One pole of six C13 outlets has to be joined and brought out to a push-on connection. There are six such conductors in a unit: 120,000 a year.

Measure x from the conductor's middle and depth from the outlets' faces. Plug pins, 2 mm thick and 4 mm wide along x, enter at x ±12, ±36 and ±60, and should be gripped about 7 mm deep. Each pin has a pocket about 5.8 mm across at its front. Behind the pockets the moulding has a channel 5 mm wide and 127.4 mm long, from depth 19.5 to 25.5; its front wall takes the pull of a plug, stops behind, 1.2 mm wide along its middle and reaching forward to depth 22.5, take the push.

A 6.3 x 0.8 mm tab to IEC 61210 must leave at x 24, 1.9 mm off the centre line, through a cover whose rear is at depth 27.3. Load 10 A at 45 °C. Three poles together should hold a plug with 10 to 50 N.

Contacts, conductor and tab are one stamping, so no joint lies between them. The 0.8 mm thickness is that of the standard tab. Hard brass C260 serves as both spring and conductor; it is cut and bent in a progressive die and tinned.

The strip is folded to a channel 3 mm high that fits between the moulding's wall and the rear stops. At each pin its walls rise as two leaves, 5 mm wide, closing to a 1 mm throat at depth 7. Their mouths flare by 25° to lead the pin in.

A pin spreads each leaf 0.5 mm: 3 x 110,000 x (5 x 0.8³/12) x 0.5 / 15.1³ = 10 N. With friction of 0.2 to 0.45, three poles hold a plug with 12 to 27 N.

At x 24 one wall gives way to the tab, which runs 8.5 mm beyond the cover. The section beside it is 3.7 mm², so 10 A makes 2.7 A/mm².

The part in FreeCAD (millimetres):

```python
"""Bus bar. z = 0 lies 3 mm behind the outlets' faces and z grows toward the plug: depth = 3 - z."""

import FreeCAD as App
import Part
from FreeCAD import Vector
from math import copysign, cos, radians, sin

WIDTH = 439
FLANGE = 3
NOSE_H = 18
FLOOR_Z = FLANGE - NOSE_H
BACK_Z = FLOOR_Z - 1.5  # the bus bars bear here when a plug is drawn
BAR_Z = BACK_Z - 3  # and here on the lid's ribs when it goes in
LID_Z = BAR_Z - 3
LID_T = 1.8
PITCH = 24
WAYS = 6
POLE = 7
OUTLETS = [(i - (WAYS - 1) / 2) * PITCH for i in range(WAYS)]
STRIP, STRIP_R, RELIEF_W = 0.8, 0.65, 0.8
LEAF_SPAN, FLARE, FLARE_L = 3.8, 25, 1.8
THROAT, THROAT_Z = 1, -4
TAB_W, TAB_L, TAB_HOLE, TAB_HOLE_IN, TAB_CORNER = 6.3, 8.5, 1.65, 4, 0.8  # IEC 61210 push-on tab 6.3 x 0.8
TAB_Z, TAB_Y, TAB_ROOT = LID_Z - LID_T - TAB_L, LEAF_SPAN / 2, 0.7
BUS_BAR = dict(ends=(-63.5, 63.5), contacts=OUTLETS, leaf=5, tab=PITCH)


def folded(x, line, thickness, radius):
    """The section of a bent sheet, across the x axis at x."""
    points = [Vector(x, y, z) for y, z in line]
    runs = [(b - a).normalize() for a, b in zip(points, points[1:])]
    normals = [Vector(0, -run.z, run.y) for run in runs]

    def side(offset):
        """End point, then start, middle and end of each bend, then end point."""
        path = [points[0] + normals[0] * offset]
        for i, corner in enumerate(points[1:-1]):
            before, after = runs[i], runs[i + 1]
            turn = copysign(1, before.cross(after).x)
            inward = (after - before).normalize()
            middle_r = radius + thickness / 2
            center = corner + inward * (2 * middle_r / (before + after).Length)
            r = middle_r - turn * offset
            path += [
                center - normals[i] * (turn * r),
                center - inward * r,
                center - normals[i + 1] * (turn * r),
            ]
        return path + [points[-1] + normals[-1] * offset]

    left, right = side(thickness / 2), side(-thickness / 2)[::-1]
    edges = []
    for path, other in ((left, right), (right, left)):
        for i in range(1, len(path) - 1, 3):
            start, middle, end = path[i : i + 3]
            edges.append(Part.LineSegment(path[i - 1], start).toShape())
            edges.append(Part.Arc(start, middle, end).toShape())
        edges.append(Part.LineSegment(path[-2], path[-1]).toShape())
        edges.append(Part.LineSegment(path[-1], other[0]).toShape())
    return Part.Face(Part.Wire(edges))


def contact_line():
    """Middle line of two leaves that close to a throat and flare toward the pin."""
    throat = (THROAT + STRIP) / 2
    tip = (throat + FLARE_L * sin(radians(FLARE)), THROAT_Z + FLARE_L * cos(radians(FLARE)))
    leaf = [(LEAF_SPAN / 2, BAR_Z + STRIP / 2), (throat, THROAT_Z), tip]
    return [(-y, z) for y, z in reversed(leaf)] + leaf


TAB_LINE = [(0, BAR_Z + STRIP / 2), (TAB_Y, BAR_Z + STRIP / 2), (TAB_Y, TAB_Z)]


def push_on_tab():
    """From z = 0 back to its tip, in the plane y = 0."""
    hole = Part.makeCylinder(
        TAB_HOLE / 2, 2 * STRIP, Vector(0, -STRIP, TAB_HOLE_IN - TAB_L), Vector(0, 1, 0)
    )
    outline = [
        (-TAB_W / 2, 0),
        (-TAB_W / 2, TAB_CORNER - TAB_L),
        (TAB_CORNER - TAB_W / 2, -TAB_L),
        (TAB_W / 2 - TAB_CORNER, -TAB_L),
        (TAB_W / 2, TAB_CORNER - TAB_L),
        (TAB_W / 2, 0),
        (-TAB_W / 2, 0),
    ]
    blade = Part.Face(Part.makePolygon([Vector(x, -STRIP / 2, z) for x, z in outline]))
    return blade.extrude(Vector(0, STRIP, 0)).cut(hole)


def contact_bar(ends, contacts, leaf, tab):
    """A low channel along x whose walls rise to a pair of leaves at each pin; at the tab, one wall is bent down instead."""
    bar = folded(ends[0], contact_line(), STRIP, STRIP_R).extrude(Vector(ends[1] - ends[0], 0, 0))

    leaves = [Part.makeBox(leaf, 2 * POLE, NOSE_H, Vector(x - leaf / 2, -POLE, BACK_Z)) for x in contacts]
    gaps = Part.makeBox(WIDTH, 2 * POLE, NOSE_H, Vector(-WIDTH / 2, -POLE, BACK_Z)).cut(leaves)
    relief_w = TAB_W + 2 * RELIEF_W
    relief = Part.makeBox(relief_w, POLE, BACK_Z - BAR_Z, Vector(tab - relief_w / 2, TAB_ROOT, BAR_Z))
    bend_line = [*TAB_LINE[:2], (TAB_Y, TAB_Z + TAB_L)]
    bend = folded(tab - TAB_W / 2, bend_line, STRIP, STRIP_R).extrude(Vector(TAB_W, 0, 0))

    return (
        bar.cut(gaps)
        .cut(relief)
        .fuse(bend)
        .fuse(push_on_tab().translated(Vector(tab, TAB_Y, TAB_Z + TAB_L)))
        .removeSplitter()
    )


result = contact_bar(**BUS_BAR)
Part.show(result)
```
